Closes either end of a rodless air cylinder, lets in the air and bolts it down. Datum: x outward from the tube's end face, y from the middle, z from the floor.

- Tube: oval bore 34.1 x 16 mm, centre z 14.5. Threads M4 at y ±24, z 19, and M3 at y 9, z 3.8. Air passages, 4 mm, at y ±21.5, z 8, with O-rings seated in the tube.
- Bed screws: M5 at x 14, y ±15.
- G1/8 ports: one at the side, left open, and two in the end, closed by plugs. The side port feeds the bore and one passage; the far passage must reach an end port.
- A 5 mm cushion pipe presses in on the bore's axis. Its M5 x 0.5 needle enters from above at x 6, y -13. A retaining ring, pushed into a 6 mm counterbore down to z 25.2, keeps the needle from being screwed out.
- A seal belt leaves over the cover at z 22.5, under a holder in a 76° dovetail, 16.5 mm wide at z 27.5.
- Load: 8 bar (393 N), plus 908 N from a stop at y ±24.5.
- 3,000 a year.

Ports, needle, screws and pipe enter from four sides, so this is a milled piece. It starts as a slice of extruded 6061-T6 profile, which already has the dovetail and the sloping shoulders.

An 8 mm spigot enters the bore with 0.15 mm of clearance all round. Its groove leaves 1.6 mm to the bore's wall, so a 2 mm cord is squeezed by 0.4 mm.

The air drillings settle the 20 mm thickness. The side port lies 6.5 mm from the tube, and a 4.5 mm gallery runs from it to the pipe's hole. The end port on the same side breaks into the side port, and a 3.5 mm link takes the air on to the passage. The other end port has only its link, so it serves the far chamber. Turned half round, the same piece fits the other end.

The stop presses on the cover's top edge, near z 24, above one M4 screw. If the cover tipped about its foot and that screw alone held it, the screw would take 393 + 908 × 24 / 19 = 1,540 N, or 1,540 / 8.8 = 175 MPa.

The model, in build123d:

```python
"""Head cover. x = 0 is the face on the tube. The open port feeds this cover's chamber and the passage beside it; the other passage comes from the far cover."""

from math import hypot, radians, tan
from build123d import *

M5_FINE = (5, 0.5)
G_EIGHTH = (9.728, 0.907)  # G1/8 ports to ISO 228, which also take R1/8 taper fittings with sealant
M3_CLEAR, M4_CLEAR, M5_CLEAR = 3.4, 4.5, 5.5
M3_SINK, M4_SINK = (6, 3.3), (8, 4.3)  # their counterbores: diameter, depth
MOUTH = 0.2  # chamfer on a tapped or reamed hole
EDGE = 0.4  # chamfer round a milled end face
LEAD_ANGLE = 30  # of the lead-in to the needle's bore
ROOF = 11
TUBE_R = 1
BORE_W, BORE_H, BORE_Z = 34.1, 16, 14.5  # oval with the area of a 25 mm circle, which the extruder draws to size
BORE_TOP = BORE_Z + BORE_H / 2
PASSAGE_Y = 21.5
PASSAGE_Z = 8
COVER_T, COVER_W, COVER_H, COVER_R = 20, 63, 27.5, 3
COVER_SCREW_Y = 24
COVER_SCREW_Z = 19
LOW_SCREW_Y = 9
LOW_SCREW_Z = 3.8
SIDE_PORT_X, SIDE_PORT_Z, SIDE_PORT_DEPTH = 6.5, 9.5, 12.5
END_PORT_Y, END_PORT_Z = 24, 8
PORT_THREAD_L = 9.2  # 7.4 of full thread to ISO 16030, and the tap's lead
MOUNT_X, MOUNT_Y, MOUNT_SINK_D, MOUNT_SINK_Z = 14, 15, 9.5, 23.5  # for M5 screws
SPIGOT_L, SPIGOT_PLAY, SPIGOT_LEAD = 8, 0.15, 0.6
GASKET_X = -4.5
GASKET_GROOVE_W = 2.8
GASKET_GROOVE_DEPTH = 1.6
GALLERY_D, GALLERY_Z, GALLERY_PAST, LINK_D = 4.5, 11, 2.5, 3.5  # drillings from the ports
BYPASS_D, BYPASS_Z = 2, 15.4  # from the cushion chamber to the needle
HOLDER_W = 16.5
DOVETAIL = 76
PIPE_D = 5
PIPE_HOLE_X = 8.5
NEEDLE_X = 6
NEEDLE_Y = -13
NEEDLE_TOP = 24
SEAT_D, SEAT_Z, NEEDLE_BORE, NEEDLE_TAP_Z = 2, 14.3, 3.8, 20.7
NEEDLE_OPEN = 0.6  # lift off its seat, half of the most
RETAINER_D = 6
RETAINER_Z = NEEDLE_TOP + 2 * NEEDLE_OPEN
SIDES = (1, -1)


def mirrored(half):
    """A closed outline from its right half, given from the bottom upward."""
    return [*half, *[(-y, z) for y, z in reversed(half) if y]]


def corners(sketch, *points):
    """The corners of a symmetric sketch at these points and their mirror images."""
    return [v for v in sketch.vertices() if any(hypot(abs(v.X) - y, v.Y - z) < 0.01 for y, z in points)]


def across(x, z=0):
    """The plane square to the stroke at x."""
    return Plane.YZ.offset(x).shift_origin((x, 0, z))


def facing(point, way):
    return Plane(origin=point, z_dir=way)


def oval(inset):
    """The bore's outline, made smaller all round."""
    return SlotOverall(BORE_W - 2 * inset, BORE_H - 2 * inset)


def drill_depth(thread, depth):
    return round(depth + 1.6 * thread[1], 1)


def tapped_hole(thread, depth, drilled=None):
    """A blind thread with a chamfered mouth, and the tap drill's hole under it."""
    d, pitch = thread
    CounterSinkHole(d / 2, d / 2 + MOUTH, depth, 90)
    Hole(round(d - pitch, 1) / 2, drilled or drill_depth(thread, depth))


def ends(part):
    faces = part.faces().filter_by(Axis.X).sort_by(Axis.X)
    return faces[0], faces[-1]


def dovetail(z):
    """Half width of the clamp holder's dovetail at height z."""
    return HOLDER_W / 2 + (COVER_H - z) / tan(radians(DOVETAIL))


def cover_section():
    side = COVER_W / 2
    shoulder = COVER_H - (side - HOLDER_W / 2) * tan(radians(ROOF))
    with BuildSketch() as section:
        Polygon(*mirrored([(side, 0), (side, shoulder), (HOLDER_W / 2, COVER_H), (dovetail(BORE_TOP), BORE_TOP)]), align=None)
        fillet(corners(section, (side, shoulder)), COVER_R)
        fillet(corners(section, (side, 0)), TUBE_R)
    return section.sketch


needle_core, needle_drilled = M5_FINE[0] - M5_FINE[1], drill_depth(M5_FINE, COVER_H - NEEDLE_TAP_Z)
with BuildPart() as cover:
    extrude(Plane.YZ * cover_section(), COVER_T, dir=(1, 0, 0))
    chamfer(ends(cover)[1].edges(), EDGE)
    with BuildSketch(across(0, BORE_Z)):
        oval(SPIGOT_PLAY)
    extrude(amount=-SPIGOT_L)
    chamfer(ends(cover)[0].edges(), SPIGOT_LEAD)
    with BuildSketch(across(GASKET_X, BORE_Z)):
        oval(0)
        SlotOverall(BORE_W - 2 * GASKET_GROOVE_DEPTH, BORE_H - 2 * GASKET_GROOVE_DEPTH, mode=Mode.SUBTRACT)
    extrude(amount=GASKET_GROOVE_W / 2, both=True, mode=Mode.SUBTRACT)
    # End face: screws and end ports
    with Locations(*[facing((COVER_T, s * COVER_SCREW_Y, COVER_SCREW_Z), (1, 0, 0)) for s in SIDES]):
        CounterBoreHole(M4_CLEAR / 2, M4_SINK[0] / 2, M4_SINK[1], COVER_T)
    with Locations(facing((COVER_T, LOW_SCREW_Y, LOW_SCREW_Z), (1, 0, 0))):
        CounterBoreHole(M3_CLEAR / 2, M3_SINK[0] / 2, M3_SINK[1], COVER_T)
    with Locations(*[facing((COVER_T, s * END_PORT_Y, END_PORT_Z), (1, 0, 0)) for s in SIDES]):
        tapped_hole(G_EIGHTH, PORT_THREAD_L)
    with Locations(*[facing((0, s * PASSAGE_Y, PASSAGE_Z), (-1, 0, 0)) for s in SIDES]):
        Hole(LINK_D / 2, COVER_T - PORT_THREAD_L)
    # Side port and gallery
    with Locations(facing((SIDE_PORT_X, -COVER_W / 2, SIDE_PORT_Z), (0, -1, 0))):
        tapped_hole(G_EIGHTH, PORT_THREAD_L, SIDE_PORT_DEPTH)
    with Locations(facing((NEEDLE_X, -COVER_W / 2, GALLERY_Z), (0, -1, 0))):
        Hole(GALLERY_D / 2, COVER_W / 2 + GALLERY_PAST)
    # Spigot face: cushion pipe and bypass
    with Locations(facing((-SPIGOT_L, 0, BORE_Z), (-1, 0, 0))):
        CounterSinkHole(PIPE_D / 2, PIPE_D / 2 + MOUTH, SPIGOT_L + PIPE_HOLE_X, 90)
    with Locations(facing((-SPIGOT_L, NEEDLE_Y, BYPASS_Z), (-1, 0, 0))):
        Hole(BYPASS_D / 2, SPIGOT_L + NEEDLE_X)
    # Top: needle and mounting holes
    with Locations((NEEDLE_X, NEEDLE_Y, COVER_H)):
        CounterBoreHole(M5_FINE[0] / 2, RETAINER_D / 2, COVER_H - RETAINER_Z, COVER_H - NEEDLE_TAP_Z)
        Hole(needle_core / 2, needle_drilled)
        Hole(SEAT_D / 2, COVER_H - GALLERY_Z)
    with Locations((NEEDLE_X, NEEDLE_Y, COVER_H - needle_drilled)):
        CounterSinkHole(NEEDLE_BORE / 2, needle_core / 2, COVER_H - needle_drilled - SEAT_Z, 2 * LEAD_ANGLE)
    with Locations(*[(MOUNT_X, s * MOUNT_Y, COVER_H) for s in SIDES]):
        CounterBoreHole(M5_CLEAR / 2, MOUNT_SINK_D / 2, COVER_H - MOUNT_SINK_Z, COVER_H)

result = cover.part
```
